A drone's landing leg swings 20° between splayed and upright. Design the bracket that holds it under the body. Datum is the leg's pivot: x outboard, z up.

The body's underside is at z 9, with M2.5 fixings at x −16 and −7, y ±12.5. The leg's head is 8 mm thick and turns on a 4 mm pin. A 4 × 16 mm dowel through the head, 29 mm from the pivot, must meet the bracket at both ends of the swing. It lies level inboard when the leg is upright and 20° below that when splayed. A bought index plunger, M6 × 0.75, locks the splayed leg through a hole in its head 37 mm from the pivot, on the same line as the dowel. The plunger always faces the aircraft's rear, on left and right legs.

Landing gives 256 N on the dowel; a side knock gives 265 N on the plunger. The battery's side is at x −55, and a folded arm comes to x 6.9. Below its head the leg widens to a round socket, 18.5 mm in diameter; with the leg upright, the socket's axis is at x −13 and its top at z −4. 600 a year.

One bracket has to carry the pivot, both stops and the latch in true relation, so I mill it in one piece from 6061-T6.

Two cheeks, 4 mm thick, stand 8.2 mm apart and leave 0.1 mm on each side of the leg's head. An arc slot of 29 mm radius, 4.2 mm wide, runs through both. Its ends stop the dowel at exactly 0° and 20°. The 256 N landing load is shared by two slot ends: 128 / (4 × 4) = 8 MPa.

The plunger's thread sits 34.8 mm inboard and 12.7 mm below the pivot, in line with the splayed leg's hole. I tap both cheeks. Turned round for the other leg, the same fork still offers a thread at the rear.

A 3 mm flange, 32 mm wide, takes the four screws outside the cheeks. The cheeks' tops reach from 41.5 mm inboard to 3.7 mm outboard and also bear on the body, save for the inner 5.5 mm, which lies under a window in it. That leaves 13.5 mm to the battery and 3.2 mm to the folded arm.

The cheeks' underside, at z −3.7, clears the upright leg's socket by 0.3 mm. The round where it turns down, at x −22.8, is 2 mm and clears the socket's edge by 0.2 mm. A 2.6 mm round, like the flange's, would clear it by only 0.03 mm. That is less than milling holds, and the leg could stop there before the dowel reaches its slot end.

The model, in build123d:

```python
"""Leg fork. Both cheeks are tapped for the plunger, so that one fork serves either side."""

from math import radians
from build123d import *

M25_CLEAR = 2.7
M6 = 6
TOP = (Align.CENTER, Align.CENTER, Align.MAX)
DECK_Z = 336
EAR_ROUND = 3
LEG_SPACER = (64, 12.5)
MILL_ROUND = 2.6
ROOT_ROUND = 2  # under the cheeks: clears the upright leg's socket
PIVOT_HOLE = 4
LEG_PIVOT_X, LEG_PIVOT_Z, SPLAY = 80, 327, 20
HEAD_T = 8
QUADRANT_R = 29
CHEEK_T, CHEEK_PLAY, CHEEK_R, LOBE_W = 4, 0.1, 3.7, 9
STOP_PIN = (4, 16)
STOP_SLOT = 4.2
LATCH_R = 37
FORK_TOP = DECK_Z - LEG_PIVOT_Z
FLANGE_T, FLANGE_W, FLANGE_FROM, FLANGE_TO = 3, 32, -20.5, -3
FORK_SCREW = (73, LEG_SPACER[1])
FORK_HALF = HEAD_T / 2 + CHEEK_PLAY + CHEEK_T


def turned(point, angle):
    return tuple(Vector(point).rotate(Axis.Z, angle))[:2]


LATCH_AT = turned((-LATCH_R, 0), SPLAY)


def quadrant_slot():
    """The stop pin's way in both cheeks; its ends are the leg's two stops, and take the landing load."""
    short = (STOP_SLOT - STOP_PIN[0]) / 2 / radians(QUADRANT_R)
    with BuildSketch() as slot:
        SlotArc(CenterArc((0, 0), QUADRANT_R, 180 + short, SPLAY - 2 * short, mode=Mode.PRIVATE), STOP_SLOT)
    return slot.sketch


def cheek_outline():
    back = -LATCH_R - LOBE_W / 2
    with BuildSketch() as outline:
        with BuildLine():
            outside = CenterArc((0, 0), -back, 180, SPLAY)
            boss = CenterArc(LATCH_AT, LOBE_W / 2, 180 + SPLAY, 90)
            lobe = CenterArc(turned((-QUADRANT_R, 0), SPLAY), LOBE_W / 2, 270 + SPLAY, 90 - SPLAY)
            Line(boss @ 1, lobe @ 0)
            root = ((lobe @ 1).X, -CHEEK_R)
            Polyline(lobe @ 1, root, (0, -CHEEK_R))
            ear = CenterArc((0, 0), CHEEK_R, -90, 90)
            Polyline(ear @ 1, (CHEEK_R, FORK_TOP), (back, FORK_TOP), outside @ 0)
        make_face()
        fillet(outline.vertices().sort_by_distance(root)[0], ROOT_ROUND)
    return outline.sketch


def fork_flange():
    with BuildSketch() as flange:
        with Locations((FLANGE_FROM, 0)):
            RectangleRounded(FLANGE_TO - FLANGE_FROM, FLANGE_W, EAR_ROUND, align=(Align.MIN, Align.CENTER))
        with Locations((CHEEK_R, 0)):
            Rectangle(CHEEK_R + LATCH_R + LOBE_W / 2, 2 * FORK_HALF, align=(Align.MAX, Align.CENTER))
        fillet(flange.vertices().filter_by(lambda v: FLANGE_FROM - 1 < v.X < FLANGE_TO + 1 and abs(v.Y) < FORK_HALF + 1), MILL_ROUND)
    return flange.sketch


FORK_HOLES = [(x - LEG_PIVOT_X, s * y) for x, y in (LEG_SPACER, FORK_SCREW) for s in (-1, 1)]

with BuildPart() as fork:
    extrude(Plane.XZ * cheek_outline(), FORK_HALF, both=True)
    with Locations((0, 0, FORK_TOP - FLANGE_T)):
        Box(3 * LATCH_R, HEAD_T + 2 * CHEEK_PLAY, QUADRANT_R, align=TOP, mode=Mode.SUBTRACT)
    extrude(Plane.XY.offset(FORK_TOP) * fork_flange(), -FLANGE_T)
    extrude(Plane.XZ * quadrant_slot(), FORK_HALF, both=True, mode=Mode.SUBTRACT)
    with Locations(Plane.XZ):
        Cylinder(PIVOT_HOLE / 2, 2 * FORK_HALF, mode=Mode.SUBTRACT)
        with Locations(LATCH_AT):
            Cylinder(M6 / 2, 2 * FORK_HALF, mode=Mode.SUBTRACT)
    with Locations(Plane.XY.offset(FORK_TOP)), Locations(*FORK_HOLES):
        Cylinder(M25_CLEAR / 2, FLANGE_T, align=TOP, mode=Mode.SUBTRACT)

result = fork.part
```
